This is the column of a hand-set desk arm; it carries the shoulder shaft. Measure from the middle of its underside, x toward the reach, y to the back.

Below it is a base with a centred spigot, 13.8 mm (x) by 19.8 mm and 14 mm high, with a 4 mm cut at its −x, −y corner. The shaft lies along y, 56 mm up. Its section is 17.8 mm round with a blunt point upward, flat at 10.1 mm above the axis, and 39 mm long between its 22 mm head in front and a 24 mm friction washer behind. The shaft goes in from the front and must not turn.

The washer presses with 72 N. A pupil may push the arm with 30 N at 253 mm above the datum. The arm's tray rests on top of the column when folded. Used indoors; 5 a year.

A 30 N push at 253 mm gives about 7.4 N m just above the plinth. The column is 28 × 39 mm, less the spigot's socket, and has a section modulus near 4,770 mm³ there, so the stress is about 1.5 MPa. PLA carries that easily, and at five a year filament printing needs no tool.

The 39 mm depth matches the shaft's section and gives head and washer flat faces. The top is an arch of 14 mm radius about the shaft. The hole repeats the shaft's blunt teardrop, which stops it from turning and, with the column printed upright, closes over but for a 5 mm flat. Its front mouth is chamfered for the shaft to enter.

The plinth is 48 × 47 × 8 mm with a rounded edge. Its socket is 15 mm deep for the 14 mm spigot, which leaves 1 mm for glue. Each flank carries two rounded ribs, and a thin band crosses the front.

The part in build123d (millimetres):

```python
"""Pedestal."""

from math import cos, radians, sin
from build123d import *

SHOULDER_Z = 66
FOOT_HEIGHT = 10
SPIGOT_X, SPIGOT_Y, SPIGOT_HEIGHT, SPIGOT_KEY = 14, 20, 14, 4  # one corner is cut, so it fits one way
PLINTH_X, PLINTH_Y, PLINTH_HEIGHT, PLINTH_CORNER, PLINTH_ROUND = 48, 47, 8, 2.5, 6
PLINTH_ANGLES = (0, 15, 30, 45, 60, 75)  # sections along its rounded edge
POST_X, POST_Y, POST_EDGE = 28, 39, 2
RIB_LENGTH, RIB_HEIGHT, RIB_PROUD, RIB_EDGE = 29, 4.6, 2.6, 1.8
RIB_LEVELS = (12.5, 42.5)  # the middles of low bead and upper rib; heights on the pedestal count from the plinth's underside
BAND_LEVEL, BAND_HEIGHT, BAND_PROUD, BAND_EDGE = 10.5, 3, 0.8, 1.2
LINK_EDGE = 0.4
LEAD_IN = 0.5
GLUE_ROOM = 1
BORE = 18
DROP_HEIGHT = 10.2  # the shoulder shaft lies in a blunt teardrop, which fits one way and prints without support


def polar(radius, angle, about=(0, 0)):
    return about[0] + radius * cos(radians(angle)), about[1] + radius * sin(radians(angle))


def at(axis, y, angle=0):
    """A place on a pivot: the piece's z points to the back, its x rises by the angle."""
    return Location(Plane((axis[0], y, axis[1]), (cos(radians(angle)), 0, sin(radians(angle))), (0, 1, 0)))


def teardrop(play):
    """The shoulder shaft's section in the pedestal, with its point toward -y."""
    with BuildSketch(mode=Mode.PRIVATE) as section:
        radius = (BORE - play) / 2
        Circle(radius)
        Rectangle(radius, radius, rotation=-135, align=(Align.MIN, Align.MIN))
        with Locations((0, play / 2 - DROP_HEIGHT)):
            Rectangle(BORE, BORE, align=(Align.CENTER, Align.MAX), mode=Mode.SUBTRACT)
    return section.sketch


def spigot_outline(play):
    with BuildSketch(mode=Mode.PRIVATE) as outline:
        Rectangle(SPIGOT_X - play, SPIGOT_Y - play)
        chamfer(outline.vertices().group_by(Axis.X)[0].sort_by(Axis.Y)[0], SPIGOT_KEY)
    return outline.sketch


axis_z, front, side = SHOULDER_Z - FOOT_HEIGHT, -POST_Y / 2, POST_X / 2
with BuildPart() as column:
    with BuildSketch(Plane.XZ):
        Rectangle(POST_X, axis_z, align=(Align.CENTER, Align.MIN))
        with Locations((0, axis_z)):
            Circle(side)
    extrude(amount=POST_Y / 2, both=True)
    fillet(column.faces().filter_by(Axis.Y).edges().filter_by(lambda edge: edge.center().Z > 0), POST_EDGE)
# A rounded rib and a low bead like it on each flank, and a thin band across the front
with BuildPart() as ribs:
    with Locations([(0, front + RIB_LENGTH / 2, level) for level in RIB_LEVELS]):
        with GridLocations(POST_X, 0, 2, 1):
            Box(2 * RIB_PROUD, RIB_LENGTH, RIB_HEIGHT)
    fillet(ribs.edges(), RIB_EDGE)
with BuildPart() as band:
    with Locations((0, front + POST_EDGE, BAND_LEVEL)):
        Box(POST_X + 2 * BAND_PROUD, 2 * (POST_EDGE + BAND_PROUD), BAND_HEIGHT)
    fillet(band.edges(), BAND_EDGE)
with BuildPart() as pedestal:
    # Plinth, rounded in toward the top
    for angle in PLINTH_ANGLES:
        out, up = polar(PLINTH_ROUND, angle)
        with BuildSketch(Plane.XY.offset(up * PLINTH_HEIGHT / polar(PLINTH_ROUND, PLINTH_ANGLES[-1])[1])):
            RectangleRounded(PLINTH_X - 2 * (PLINTH_ROUND - out), PLINTH_Y - 2 * (PLINTH_ROUND - out), PLINTH_CORNER)
    loft()
    add([column.part, ribs.part, band.part])
    # Socket for the spigot
    with BuildSketch():
        add(spigot_outline(0))
    extrude(amount=SPIGOT_HEIGHT + GLUE_ROOM, mode=Mode.SUBTRACT)
    # Hole for the shoulder shaft
    with BuildSketch(Plane(at((0, axis_z), front))):
        add(teardrop(0))
    extrude(amount=POST_Y, mode=Mode.SUBTRACT)
    chamfer(pedestal.edges(Select.LAST).filter_by_position(Axis.Y, front - LEAD_IN, front + LEAD_IN).sort_by(Axis.X), LINK_EDGE)

result = pedestal.part
```
